In a pipe crawler's greased, sealed gear room, this gear links a wheel-drive axle to the next gear of a train, at up to 28 rpm and 16.3 N m. The axle is 12 mm in diameter, with a shoulder as datum, a bearing inner ring facing it 7.5 mm away (17 mm outside diameter), and a 4 mm wide key whose top lies 7.5 mm from the axis; the mating gear has 25 teeth of module 2, a 20° pressure angle and its centre 50 mm away. The room's wall has a radius of 28 mm about the axle, and 600 gears are needed a year.

A 50 mm centre distance and a 25-tooth mate at module 2 call for 25 teeth here too. The tip radius is 27 mm, 1 mm inside the wall.

At 16.3 N m the tooth force is 16.3 / 0.025 = 650 N. With a 7 mm face and a form factor of 0.34, root stress is 650 / (7 × 2 × 0.34) = 137 MPa. Hardened 42CrMo4 carries that and resists wear. The blank is turned, broached and hobbed, then hardened and ground in its 12.02 mm bore.

A 17 mm boss stands 0.45 mm beyond the teeth. It meets only the bearing's inner ring, with 0.05 mm of end play. The keyway is 8 mm deep from the axis, clearing the key's top by 0.5 mm, and has rounded corners for the quench.

Six 8 mm holes lighten the web. The keyway points between two of them, and 3.5 mm of rim remains under the tooth roots.

The part in CadQuery (millimetres):

```python
"""Axle gear."""

import math
import cadquery as cq

SPUR_M = 2
SPUR_Z = 25
SPUR_W = 7
AXLE_D = 12


def gear_outline(module, teeth, backlash):
    """Involute teeth of 20 degrees, one of them on +x."""
    pitch, pressure = module * teeth / 2, math.radians(20)
    base, tip, root = pitch * math.cos(pressure), pitch + module, pitch - 1.25 * module
    involute = lambda a: math.tan(a) - a
    half = lambda r: math.pi / 2 / teeth - backlash / 2 / pitch + involute(pressure) - involute(math.acos(min(base / r, 1)))
    start = max(base, root + 0.3 * module)
    flank = [(root, half(start) + 0.2 * module / root), (start, half(start)), ((start + tip) / 2, half((start + tip) / 2)), (tip, half(tip))]

    def point(k, r, a):
        a += k * 2 * math.pi / teeth
        return (r * math.cos(a), r * math.sin(a))

    outline = cq.Workplane("XY").moveTo(*point(0, flank[0][0], -flank[0][1]))
    for k in range(teeth):
        rise, fall = [point(k, r, -a) for r, a in flank], [point(k, r, a) for r, a in flank[::-1]]
        outline = (
            outline.lineTo(*rise[1])
            .threePointArc(rise[2], rise[3])
            .lineTo(*fall[0])
            .threePointArc(fall[1], fall[2])
            .lineTo(*fall[3])
            .lineTo(*point(k + 1, flank[0][0], -flank[0][1]))
        )
    return outline.close()


def make_axle_gear():
    # round corners, for the quench
    keyway = cq.Workplane("XY").center(4, 0).rect(8, 4).extrude(SPUR_W + 1).edges("|Z").fillet(0.5)
    hub = cq.Workplane("XY").circle(8.5).extrude(SPUR_W + 0.45)
    return (
        gear_outline(SPUR_M, SPUR_Z, 0.12)
        .extrude(SPUR_W)
        .union(hub)
        .faces(">Z")
        .workplane()
        .hole(AXLE_D + 0.02)
        .edges(cq.selectors.NearestToPointSelector((0, 0, 0)))
        .chamfer(0.3)
        .cut(keyway)
        .faces(">Z")
        .workplane()
        .polarArray(15, 30, 360, 6)
        .hole(8)
    )


result = make_axle_gear()
```
